This rod links the eye at the foot of a spring balancer with the piston inside it. Positions are measured along the balancer, upward from the lower pin.

- Eye: a 43 mm round steel stub that ends at 62.
- Piston: sits on the rod's top end, at 822, held by an M24 × 60 bolt that passes through 21 mm of it.
- Bush in the barrel's foot: bronze, bore 50.2, 62 long. It comes down to 81 at the shortest setting, and the rod slides out 332 mm from there.
- Pull: 13 kN at full stroke, 5 kN at the shortest.
- The part that slides out is open to wood dust, and must neither rust nor wear the bush.
- 200 a year.

The bush sets the diameter at 50 mm, and the two ends set the length: 822 − 62 = 760 mm. Bright S355 bar, bought ground, already has that diameter, so it is only sawn, and tapped M24, 45 deep, at the top. The bolt reaches 39 mm in.

Strength is no issue. Round the thread some 1,500 mm² remain, and 13 kN gives about 9 MPa. S355 also welds well to the eye's stub.

The surface matters more. The rod slides in and out of bronze with dust on it, so it gets 20 µm of hard chrome, which resists both rust and wear. Chrome copies the surface under it, and a rough one would file the bronze. That is why the bar is ground, and the chrome is polished to Ra 0.2 µm. It is plated after the eye has been welded on, because welding would spoil the layer, with the rest masked. The rod has no steps or grooves, so its whole length can pass the bush at assembly.

The part in OpenSCAD (millimetres):

```openscad
// Piston rod, drawn upward from its welded foot: z = 0 here is 62 above the lower pin.

$fn = 96;

POINT = 1 / tan(59);  // slope of a drill's point

PISTON_ROD_D = 50;
PISTON_ROD_L = 760;
PISTON_ROD_THREAD = 24;
PISTON_ROD_THREAD_PITCH = 3;
PISTON_ROD_THREAD_DEPTH = 45;

// Tapped hole going down from the origin, its drill running on past the thread.
module tapped(d, depth, pitch) {
    r = (d - pitch) / 2;
    drill_depth = depth + ceil(3 * pitch);

    rotate_extrude()
        polygon([
            [0, 1],
            [0, -drill_depth - r * POINT],
            [r, -drill_depth],
            [r, -depth],
            [d / 2, -depth],
            [d / 2, 1]
        ]);
}

difference() {
    cylinder(d = PISTON_ROD_D, h = PISTON_ROD_L);
    translate([0, 0, PISTON_ROD_L])
        tapped(PISTON_ROD_THREAD, PISTON_ROD_THREAD_DEPTH, PISTON_ROD_THREAD_PITCH);
}
```
